House a drone's battery so that it can be changed on a wet deck and work at 100 m, with 1.0 MPa outside and air inside.

Contents: eight cells, 18.5 across and 65 long, and a protection board 1.2 x 32 x 56. A permanent lid closes the top; its relief valve opens at 0.5 bar, to let out gas from a failed cell.

Heights are from the rim, distances forward from a connector pin. The case drops through a dock plate with its top at −59. The window there is 51.5 wide, from 10 to 100 ahead of the pin, its corners cut by 9 mm in front and 5 behind. The hull's crown is at −74. Above the dock there is 62 mm of width, narrowing to 30 at the pin, and 11 mm behind it.

The pin enters a bought socket, which screws up into the case with 10 mm of M10 x 1.5 thread and seals on a flat face at −30.

300 a year; expect drops.

The cells stand upright in two rows of four, which fits the window and leaves room beside them for the board. I mould the case in glass-filled PBT: stiff, and steady in water where nylon would swell.

Walls are 4.2 mm. A partition across the middle halves the long sides to spans of about 40 mm, so bending stress is 1.0 × 40² / (2 × 4.2²) = 45 MPa, well under the material's strength of around 120. The floor lies 1 mm above the hull. Four ribs on each side stiffen the walls and stand on the dock, which carries the weight.

Behind the cells a shallow nose reaches over the pin. Its 16 mm boss gives the socket 10 mm of thread and a flat face for the O-ring.

The rim has a rebate 0.675 mm wide and 4 mm deep for an ultrasonic shear weld, which closes the pack without screws or a long gasket. At 0.8 mm, its width once welded, it would leave nothing to melt: so its wall is moulded 0.125 mm further in, and I ask the lid's designer for as much on the skirt, so that they overlap by 0.25 mm. The cost is that a dead cell means a new pack.

CAD program (CadQuery, mm):

```python
"""Battery case. The rim is at z = 202, the connector pin at x = 0, y = 213; forward is toward -y."""

import math
import cadquery as cq

PLATE = 10
SADDLE_TOP = 133
DOCK_TOP = SADDLE_TOP + PLATE
CASE = [(0, 112.5), (17.5, 112.5), (26.5, 121.5), (26.5, 199), (21, 204), (0, 204)]
CASE_NOSE = (26, 223)
CASE_BOTTOM = 129
NOSE_BOTTOM = 172
CASE_TOP = 202
CASE_WALL = 4.2
CASE_RIBS = (128, 148, 168, 186)
WELD_REBATE = (0.8, 4)
WELD_MOUTH = (0.3, 1)
WELD_BITE = 0.25  # the rebate and the lid's skirt are moulded so much into each other, half on each; the weld melts it away
CELL_YS = (127.9, 147, 169.5, 188.6)
PLUG_Y = 213
PLUG_BOSS = 10
PLUG_BOSS_D = 16


def whole(half):
    """A closed outline from its right half, which starts and ends on the centre line."""
    return [*half[1:-1], *((-x, y) for x, y in half[-2:0:-1])]


def grown(outline, by):
    """A counterclockwise polygon with each side moved outward by so much."""
    points = [cq.Vector(x, y, 0) for x, y in outline]
    ways = [(b - a).normalized() for a, b in zip(points, [*points[1:], points[0]])]
    return [p + (u + v).cross(cq.Vector(0, 0, 1)) * (by / (1 + u.dot(v))) for p, u, v in zip(points, [ways[-1], *ways], ways)]


def frustum(outline, z0, z1, grow=0, draft=0, radius=0):
    """An upright prism on a polygon, grown by so much at z0 and opening by draft degrees toward z1."""
    sections = []
    for z, by in ((z0, grow), (z1, grow + abs(z1 - z0) * math.tan(math.radians(draft)))):
        wire = cq.Wire.makePolygon([p + cq.Vector(0, 0, z) for p in grown(outline, by)], close=True)
        sections.append(wire.fillet2D(radius, wire.Vertices()) if radius else wire)
    return cq.Workplane(obj=cq.Solid.makeLoft(sections, True))


def oblong(at, size):
    return [(at[0] + u * size[0] / 2, at[1] + v * size[1] / 2) for u, v in ((-1, -1), (1, -1), (1, 1), (-1, 1))]


NOSE_PLAN = oblong((0, (190 + CASE_NOSE[1]) / 2), (CASE_NOSE[0], CASE_NOSE[1] - 190))


def inside_rim(inset, z0, z1, draft=-1):
    """Two plugs that together follow the case's outline, so far inside it at z0."""
    main, nose = [frustum(outline, z0, z1, -inset, draft, 2 + CASE_WALL - inset) for outline in (whole(CASE), NOSE_PLAN)]
    return main.union(nose)


PLUG_THREAD = (10, PLUG_BOSS + 3)  # major diameter, depth

outside = (
    frustum(whole(CASE), CASE_TOP, CASE_BOTTOM, draft=-1, radius=4)
    .union(frustum(NOSE_PLAN, CASE_TOP, NOSE_BOTTOM + PLUG_BOSS - CASE_WALL, draft=-1, radius=5))
    .union(
        cq.Workplane(
            obj=cq.Solid.makeCone(PLUG_BOSS_D / 2, (PLUG_BOSS_D + 0.3) / 2, PLUG_BOSS - 1, cq.Vector(0, PLUG_Y, NOSE_BOTTOM))
        )
    )
)
for y in CASE_RIBS:
    for x in (26, -26):
        outside = outside.union(frustum(oblong((x, y), (6, 2.6)), CASE_TOP, DOCK_TOP, draft=-0.5))  # stiffen the walls and stand on the dock

# as moulded
seam = CASE_WALL - WELD_REBATE[0]
room = (
    frustum(whole(CASE), CASE_TOP + 1, CASE_BOTTOM + 4, -CASE_WALL, -1, 2)
    .union(frustum(NOSE_PLAN, CASE_TOP + 1, NOSE_BOTTOM + PLUG_BOSS, -CASE_WALL, -1, 2))
    .union(inside_rim(seam + WELD_BITE / 2, CASE_TOP + 1, CASE_TOP - WELD_REBATE[1]))
    .union(inside_rim(seam - WELD_MOUTH[0], CASE_TOP + 1, CASE_TOP - WELD_MOUTH[1]))
    .cut(frustum(oblong((0, (CELL_YS[1] + CELL_YS[2]) / 2), (50, 2.6)), CASE_BOTTOM + 3, CASE_TOP - 4.5, draft=-0.5))  # props the long walls against 10 bar
)

plug_hole = cq.Workplane("XY", origin=(0, PLUG_Y, NOSE_BOTTOM)).circle(PLUG_THREAD[0] / 2).extrude(PLUG_THREAD[1])

result = outside.cut(room).cut(plug_hole)
```
